At the very front of a research drone, this piece closes the snout and steadies its wind probe. The snout's rim is an upright oval, 44 mm wide and 58 mm high, in a 1.1 mm polycarbonate shell. Measured from the bottom of the rim, on the middle line, the probe's axis is 45 mm up. Its 12 mm collar runs in a plain polymer bush, 14 mm outside and 10 mm long, that this piece holds; the bush's front end lies 18 mm ahead of the rim. A 12 mm humidity sensor looks out 24 mm up, its tip 19 mm ahead of the rim. The probe is fixed far behind, so between 20 and -15 °C it slides by about 0.5 mm, and a landing presses it sideways with about 20 N. The air round the probe should stay smooth. Five are needed each year.

The bush must sit in line with a probe that is fixed a third of a metre behind, while the outside carries on the snout's curve. One PA12 powder print does both, and at five a year it needs no tool.

The cap rounds off 20 mm ahead of the rim, with a wall of about 2.6 mm. A hollow collar reaches 8 mm into the shell, with 0.1 mm left for epoxy.

The bush sits in a 14.1 mm bore with 1.65 mm of wall round it. In front, a 2 mm lip with a 12.4 mm hole stops it but lets the probe's collar slide through. The 20 N press on 12 x 10 mm, only 0.17 MPa, so the thin wall is enough.

The humidity sensor gets a 12.6 mm hole, so that it never touches the cap and pushes the probe off line.

CAD program (CadQuery, mm):

```python
"""Nose cap. Its bush is the probe's front support: the probe's collar slides in it as the shell grows and shrinks.

X runs aft and Z up; the snout's rim stands at X = 22, and the bottom of the rim is at Z = 153.
"""

import math
import cadquery as cq

BOND = 0.1  # epoxy line
SHELL = 1.1
DRAFT = math.tan(math.radians(1.5))
SNOUT_X = 22
HALF, KEEL, MID, BACK, POWER = 22, 153, 181, 211, 3
PROBE_Z = 198
COLLAR = (12, 16)
PROBE_BUSH, PROBE_BUSH_X = (14, 12.02, 10), 4
HUMIDITY_Z = 177
HUMIDITY_D = 12


def rod(x, z, d, length):
    return cq.Workplane("YZ", origin=(x, 0, z)).circle(d / 2).extrude(length)


def steps(a, b, count):
    return [a + (b - a) * k / count for k in range(count + 1)]


def fullness(y, z):
    """1 on the snout's skin, less inside it."""
    height = BACK - MID if z > MID else MID - KEEL
    rise = abs(z - MID) + DRAFT * abs(y)
    return (abs(y / HALF) ** POWER + (rise / height) ** POWER) ** (1 / POWER)


def outward(y, z):
    dy = fullness(y + 0.5, z) - fullness(y - 0.5, z)
    dz = fullness(y, z + 0.5) - fullness(y, z - 0.5)
    size = math.hypot(dy, dz)
    return dy / size, dz / size


def contour(depth):
    """Half the snout's cross-section from keel to back, at a depth under the skin."""
    points = []
    for k, turn in enumerate(steps(0, math.pi, 20)):
        y, z = HALF * math.sin(turn) * (k % 20 > 0), -math.cos(turn) * (MID - KEEL if k < 10 else BACK - MID)
        for _ in range(3):
            size = fullness(y, MID + z)
            y, z = y / size, z / size
        ny, nz = outward(y, MID + z)
        points.append((y - ny * depth, MID + z - nz * depth))
    return points


def section(x, depth, wide=1, high=1):
    """The snout's closed outline at x, narrowed and lowered about its middle."""
    right = [(y * wide, MID + (z - MID) * high) for y, z in contour(depth)]
    left = [(-y, z) for y, z in reversed(right)]
    parameters = list(range(len(right)))
    return (
        cq.Workplane("YZ", origin=(x, 0, 0))
        .spline(right, parameters=parameters)
        .spline(left, parameters=parameters)
        .wire()
    )


def nose(depth):
    """The blunt end of the snout."""
    reach = SNOUT_X - 2 - depth
    wires = []
    for turn in steps(0, 1.4, 4):
        wide, high = 1 - 0.5 * (1 - math.cos(turn)), 1 - 0.15 * (1 - math.cos(turn))
        x = SNOUT_X - reach * math.sin(turn) / math.sin(1.4)
        wires.append(section(x, depth, wide, high).val())
    return cq.Workplane(obj=cq.Solid.makeLoft(wires))


# The two halves of the skin stay separate faces, so the booleans don't clean.
result = (
    nose(0)
    .union(section(SNOUT_X, SHELL + BOND).extrude(8), clean=False)
    .cut(nose(2.6), clean=False)
    .cut(section(SNOUT_X, 2.6).extrude(9), clean=False)
    .union(rod(PROBE_BUSH_X, PROBE_Z, PROBE_BUSH[0] + 3.4, PROBE_BUSH[2]), clean=False)
    .cut(rod(PROBE_BUSH_X, PROBE_Z, PROBE_BUSH[0] + BOND, 30), clean=False)
    .cut(rod(-5, PROBE_Z, COLLAR[0] + 0.4, 20), clean=False)
    .cut(rod(-5, HUMIDITY_Z, HUMIDITY_D + 0.6, 20), clean=False)
)
```
